The ram of our die sinking EDM machine carries the electrode chuck through 200 mm of vertical travel. Datum: electrode axis at the ram's lower end; x right, y back, z up.

- **Chuck plate:** under z 0; four M10 at x ±36, y -31 and 41.
- **Carriages:** four, on y 55, at x ±78, z 335 and 510; each has four M6 at 35 x 35. Greased from the front.
- **Nut bracket:** on y 55; four M8 at x ±44, z 410 and 435. Screw axis y 100.
- **Buffers:** 20 across, at x ±78, y 42; they meet the ram at z 285 from below and z 555 from above.
- **Head:** 212 wide inside; floor opening 106 x 106, from y -48 to 58.
- **Depth dial:** its wheel, 4 thick and centred on y -42.5, rolls on a face at x 8, from z 151 to 351.
- **Scale arm:** two M5 in front, x 43, z 430 and 460.
- **Limit dog:** two M5 in the left side, y 2, z 412 and 428.
- **Nut's grease pipe:** M6 on y 55, x -43, z 315, fed from an M6 nipple in front.
- **Cable mount:** M4 in front, x 24, z 400.
- **Lifting eye:** M10 in the top, x 0, y 45.

Total weight with a 120 kg electrode is 1.67 kN. We build 120 a year.

The weight acts 100 mm in front of the screw, so the carriages take a couple of 1.67 x 100 = 167 N m. Over their 175 mm spacing that is 0.95 kN for each pair. The ram needs stiffness and true faces more than strength, so it is GJL-300, sand cast round one core, milled, and ground at the carriage seats.

- **Body:** a 100 x 100 mm box, 555 mm long, passes the floor opening with 3 mm on each side. Front and side walls are 14 mm; the 34 mm bottom takes M10 threads 23 mm deep.
- **Wings:** 208 mm across, on the upper 270 mm only, as they could not pass the floor. Their 20 mm thickness sinks the M6 heads 7 mm and leaves 13 mm under them. Their ends meet the buffers.
- **Core:** it comes out through the open top and a 36 mm hole in the bottom.
- **Dial track:** 5 mm deep and 230 mm long, so the wheel's rim stays about 7 mm clear of each end.

The model, in build123d:

```python
"""Ram. Here z is measured from the machine's floor; the brief's datum, the ram's lower end, is at z = 1750."""

import math
from build123d import *

ADD, CUT = Mode.ADD, Mode.SUBTRACT
TURNS = {"+Z": (0, 0, 0), "-Z": (180, 0, 0), "+X": (0, 90, 0), "-X": (0, -90, 0), "+Y": (-90, 0, 0), "-Y": (90, 0, 0)}
CLEAR = {3: 3.4, 4: 4.5, 5: 5.5, 6: 6.6, 8: 9, 10: 11, 12: 13.5, 16: 17.5, 20: 22}  # ISO 273, medium
SINK = {3: 6.5, 4: 8, 5: 10, 6: 11, 8: 15, 10: 18, 12: 20, 16: 26}  # DIN 974 counterbores
DRAFT = 1


def at(x=0, y=0, z=0, way="+Z", spin=0):
    """A place whose own z axis points the given way."""
    return Location((x, y, z), TURNS[way]) * Rot(0, 0, spin)


def grid(xs, ys, zs, way="+Z", spin=0):
    return [at(x, y, z, way, spin) for x in xs for y in ys for z in zs]


def within(frames, places):
    return [frame * place for frame in frames for place in places]


def both(half, middle=0):
    return middle - half, middle + half


Z_TRAVEL = 200
X_AT, Y_AT, Z_AT = 115, 140, 5  # the table's middle off the ram's axis; the ram under its top
Z_RANGE = (Z_AT - Z_TRAVEL, Z_AT)
BASE_HALF = 305
SLIDE_Y = (-165, 365)
BRACKET_L = 45
BRACKET_FOOT = 18
Z_NUT_RISE = 45
SCALE_T = 18
HEAD_FLOOR = 1820
HEAD_FLOOR_T = 10
HEAD_FRONT = -85
HEAD_T = 2
HEAD_SOLE = HEAD_FLOOR + HEAD_FLOOR_T
CHEEK_X = 106
HEAD_SHELF = 2320
RAM_HALF, RAM_FRONT, RAM_BACK, RAM_SOLE, RAM_WING, RAM_WING_T = 50, -45, 55, 1750, 104, 20
BUFFER_H = 10
RAM_TOP, RAM_WING_Z = HEAD_SHELF - BUFFER_H - Z_RANGE[1], HEAD_SOLE + BUFFER_H - Z_RANGE[0]
RAIL_X = 78
RAIL_STACK = 40
BLOCK_ZS = (2085, 2260)
RAIL_BED = RAM_BACK + RAIL_STACK
BLOCKS = grid(both(RAIL_X), [RAIL_BED], BLOCK_ZS, "-Y", 90)
BLOCK_SCREWS = grid(both(17.5), both(17.5), [RAIL_STACK + 13])
RAM_EYE = at(0, RAM_BACK - RAM_WING_T / 2, RAM_TOP)
RAM_CORE_D = 36
INDICATOR = at(0, HEAD_FRONT, 1906, "-Y")
FEED_A_TURN = 50
TRACK_DEEP = 5
TRACK_X = FEED_A_TURN / (2 * math.pi)
DOG_Y = -15
DOG_Z = 2170
DOG, DOG_SCREWS = at(-RAM_HALF, DOG_Y, DOG_Z, "-X"), grid(both(8), [17], [HEAD_T])
Z_SCREW_Y = RAM_BACK + Z_NUT_RISE
Z_NUT = at(0, Z_SCREW_Y, 2150, "-Z", 180)
SCALES = [at(BASE_HALF, 110, 690, "+X", 90), at(X_AT, SLIDE_Y[1], 930, "+Y", 180), at(CHEEK_X, 2, 2100, "-X")]
READERS = [SCALES[0] * at(Y_AT), SCALES[1] * at(X_AT), SCALES[2] * at(Z_TRAVEL / 2 - Z_AT)]
ARM_SCREWS = [grid(both(15), [85], [SCALE_T + 7]), grid(both(38), [-50], [12], "+Y"), grid(both(15), [-55], [63], "-Y")]
OIL_WAY_D = 5
RAM_PORT, BLOCK_PORT = at(-43, RAM_BACK, 2065, "+Y", -90), at(35, 0, RAIL_STACK)
GREASE_NIPPLES = [*within(BLOCKS, [BLOCK_PORT * at(z=RAM_WING_T)]), RAM_PORT * at(z=RAM_FRONT - RAM_BACK, way="-Z")]
CHUCK = at(z=1560)
FLANGE_TOP = 168
PLATEN_SCREWS = grid(both(36), (RAM_FRONT + 14, RAM_BACK - 14), [FLANGE_TOP + 11], "-Z")
RAM_MOUNT = at(24, RAM_FRONT, 2150, "-Y", 90)


def block(x0, x1, y0, y1, z0, z1, mode=ADD):
    with Locations(((x0 + x1) / 2, (y0 + y1) / 2, (z0 + z1) / 2)):
        Box(abs(x1 - x0), abs(y1 - y0), abs(z1 - z0), mode=mode)


def outline(points):
    """A face through corners (u, v) or (u, v, radius)."""
    if sum(a[0] * b[1] - b[0] * a[1] for a, b in zip(points, [*points[1:], points[0]])) < 0:
        points = points[::-1]
    with BuildSketch(mode=Mode.PRIVATE) as sketch:
        Polygon(*[p[:2] for p in points], align=None)
        for radius in sorted({p[2] for p in points if len(p) > 2 and p[2]}):
            corners = [p[:2] for p in points if p[2:] == (radius,)]
            fillet([v for v in sketch.vertices() if any(math.dist((v.X, v.Y), c) < 1e-4 for c in corners)], radius)
    return sketch.sketch


def rect(u0, u1, v0, v1, radius=0):
    return [(u0, v0, radius), (u1, v0, radius), (u1, v1, radius), (u0, v1, radius)]


def mirrored(half):
    """A whole outline from its right half."""
    return [*half, *[(-p[0], *p[1:]) for p in reversed(half)]]


def prism(axis, points, start, end, mode=ADD):
    """An outline extruded along X (y, z), Y (x, z) or Z (x, y)."""
    low, high = sorted((start, end))
    plane = {"X": Plane.YZ.offset(low), "Y": Plane.XZ.offset(-high), "Z": Plane.XY.offset(low)}[axis]
    extrude(plane * outline(points), high - low, dir=plane.z_dir, mode=mode)


def tapered(axis, points, start, end, cove=0):
    """A solid whose outline narrows by the draft from start to end along X or Z, with its far edges rounded."""
    face = (Plane.YZ if axis == "X" else Plane.XY).offset(start) * outline(points).face()
    face = face if end > start else -face
    solid = Solid.extrude_taper(face, face.normal_at() * abs(end - start), DRAFT)
    return solid.fillet(cove, solid.faces().sort_by(Axis((0, 0, 0), face.normal_at()))[-1].edges()) if cove else solid


def parted(axis, points, parting, low, high, mode=ADD, cove=0):
    """An outline drafted both ways from the parting line."""
    add(tapered(axis, points, parting, low, cove) + tapered(axis, points, parting, high, cove), mode=mode)


def rounds(places, d, z0, z1, mode=ADD):
    """A cylinder along the z axis of each place."""
    with Locations(*within(places, [at(z=(z0 + z1) / 2)])):
        Cylinder(d / 2, abs(z1 - z0), mode=mode)


def disc(d, z0, z1, mode=ADD):
    rounds([at()], d, z0, z1, mode)


def clear_holes(screws, size, grip, sink=0):
    """Clearance holes under screws' heads, counterbored to the depth sink."""
    rounds(screws, CLEAR[size], -grip, 0, CUT)
    if sink:
        rounds(screws, SINK[size], 0, sink, CUT)


def tapped_holes(screws, size, grip, depth):
    """Threads that begin a grip's length under screws' heads."""
    rounds(screws, size, -grip - depth, -grip, CUT)


def bracket_screws(rise):
    return grid(both(44), [BRACKET_FOOT - rise], (-10, 10 - BRACKET_L), "+Y")


def ram_core(reach=10):
    with BuildPart(mode=Mode.PRIVATE) as core:
        parted("X", rect(RAM_FRONT + 14, RAM_BACK - RAM_WING_T, RAM_SOLE + 34, RAM_TOP + reach + 10, 10), 0, *both(RAM_HALF - 14), cove=8)
        disc(RAM_CORE_D, RAM_SOLE - reach, RAM_SOLE + 40)
    return core.part


def dial_track():
    z = INDICATOR.position.Z
    return rect(TRACK_X - 20, TRACK_X, z - Z_RANGE[1] - 15, z - Z_RANGE[0] + 15, 7)


with BuildPart() as ram:
    block(*both(RAM_HALF), RAM_FRONT, RAM_BACK, RAM_SOLE, RAM_TOP)
    prism("Y", mirrored([(RAM_HALF, RAM_SOLE), (RAM_HALF, RAM_WING_Z, 12), (RAM_WING, RAM_WING_Z), (RAM_WING, RAM_TOP)]), RAM_BACK - RAM_WING_T, RAM_BACK)
    add(ram_core(), mode=CUT)
    prism("Y", dial_track(), RAM_FRONT, RAM_FRONT + TRACK_DEEP, CUT)
    clear_holes(within(BLOCKS, BLOCK_SCREWS), 6, 13, 7)
    tapped_holes(GREASE_NIPPLES[:4], 6, 0, RAM_WING_T)
    rounds([RAM_PORT], OIL_WAY_D, RAM_FRONT - RAM_BACK, 0, CUT)
    tapped_holes([RAM_PORT, GREASE_NIPPLES[4]], 6, 0, 8)
    tapped_holes(within([Z_NUT], bracket_screws(Z_NUT_RISE)), 8, BRACKET_FOOT, 16)
    tapped_holes(within([CHUCK], PLATEN_SCREWS), 10, 11, 23)
    tapped_holes([RAM_EYE], 10, 0, 20)
    tapped_holes(within(READERS[2:], ARM_SCREWS[2]), 5, 8, 10)
    tapped_holes(within([DOG], DOG_SCREWS), 5, HEAD_T, 20)
    tapped_holes([RAM_MOUNT], 4, 0, 10)

result = ram.part
```
